This fitting connects a high-pressure hose to a threaded port. A hand pump has one at each end of its hose, so 8,000 a year are needed.
- Port, from its face: a 13.8 mm smooth bore 3 mm deep, its mouth coned out to 15 mm to lead an O-ring in, then G1/4 thread to 14.2 mm, drilled to 16.5 mm.
- Hose: 6.4 mm bore, wire-braided, with the cover removed at the end.
- A steel ferrule, 35 mm long, is crimped over hose and fitting. Its end lip, 3 mm thick, closes to an 8 mm hole and must lock on the fitting. Its inner teeth press the braid inwards; they stand 4 mm apart, one of them 7.6 mm from the lip's outer face.
- Oil at 63 MPa; each hose is proof-tested at 126 MPa.
- It must be possible to tighten it with a spanner, and to remove and refit it without sealant.
- Damp surroundings.

Blow-off is the main risk. Proof pressure on the 7.2 mm tail pulls the hose with 40.7 mm² × 126 MPa = 5.1 kN. The crimped lip passes that pull to the stem: it sits in an 8 mm groove, 3.5 mm wide, behind an 11 mm collar.

The tail is 28 mm long and 0.8 mm larger than the hose's bore, so it is tight before crimping. Six grooves, 2 mm wide and 0.4 mm deep, give the hose's lining somewhere to go under the ferrule's teeth. The 4 mm bore leaves 1.2 mm of wall under them.

The stud is G1/4, 12 mm long. Under the 18 mm hexagon it is relieved to 11.4 mm for a 1.5 mm O-ring, squeezed 20% in the port's smooth bore. The hexagon seats on the port's face.

It is turned from free-cutting hexagon bar, drilled from both ends because the bore is 14 diameters long, and zinc plated.

The model, in OpenSCAD:

```openscad
// Hose stem. z = 0 is the stud's tip; the port's face is at z = 12, and the hose lies beyond it.

$fn = 96;
eps = 0.01;

PORT_THREAD = [13.16, 1.337];  // diameter, pitch
STUD_L = 12;
RING_ROOM = 3;  // length of the O-ring's relief under the hexagon
STEM_AF = 18;
STEM_HEX = [STUD_L, 22.5];
STEM_L = 56;
TAIL_D = 7.2;
LIP_T = 3;
LIP_D = 8;
// the stem's groove for the ferrule's lip, and the collar that it locks behind
LOCK_W = LIP_T + 0.5;
LOCK_D = 11;
HOSE_AT = STEM_HEX[1] + LOCK_W + 2;  // from the stem's tip
STEM_FORM = [[5.6, 0], [PORT_THREAD[0] / 2, 1], [PORT_THREAD[0] / 2, STUD_L]];
TAIL_FORM = [
    [LOCK_D / 2, STEM_HEX[1]],
    [LOCK_D / 2, HOSE_AT],
    [TAIL_D / 2, HOSE_AT],
    [TAIL_D / 2, STEM_L - 2],
    [3, STEM_L]
];
// [root diameter, z from, z to] of the O-ring's relief, then of the lip's groove and the six under the hose
GROOVES = [
    [11.4, STUD_L - RING_ROOM, STUD_L],
    [LIP_D, STEM_HEX[1], STEM_HEX[1] + LOCK_W],
    for (z = [29:4:49]) [6.4, z, z + 2]
];
STEM_PASSAGE = 4;

// Closes an outline along the z axis.
module half_section(form) {
    polygon(concat(form, [[0, form[len(form) - 1][1]], [0, form[0][1]]]));
}

module groove(grooves) {
    for (g = grooves)
        translate([g[0] / 2, g[1]])
            square([30 - g[0] / 2, g[2] - g[1]]);
}

// The 30 degree chamfers on a hexagon's corners.
function hex_form(af, z0, z1) =
    let (r = af / 2 - 0.2, lift = af / 10)
    [[r, z0], [r + lift * sqrt(3), z0 + lift], [r + lift * sqrt(3), z1 - lift], [r, z1]];

module hexagon(af, z0, z1) {
    intersection() {
        translate([0, 0, z0])
            cylinder(d = 2 * af / sqrt(3), h = z1 - z0, $fn = 6);
        rotate_extrude()
            half_section(hex_form(af, z0, z1));
    }
}

module stem() {
    difference() {
        union() {
            rotate_extrude()
                difference() {
                    half_section(concat(STEM_FORM, TAIL_FORM));
                    groove(GROOVES);
                }
            hexagon(STEM_AF, STEM_HEX[0], STEM_HEX[1]);
        }
        translate([0, 0, -eps])
            cylinder(d = STEM_PASSAGE, h = STEM_L + 2 * eps);
    }
}

stem();
```
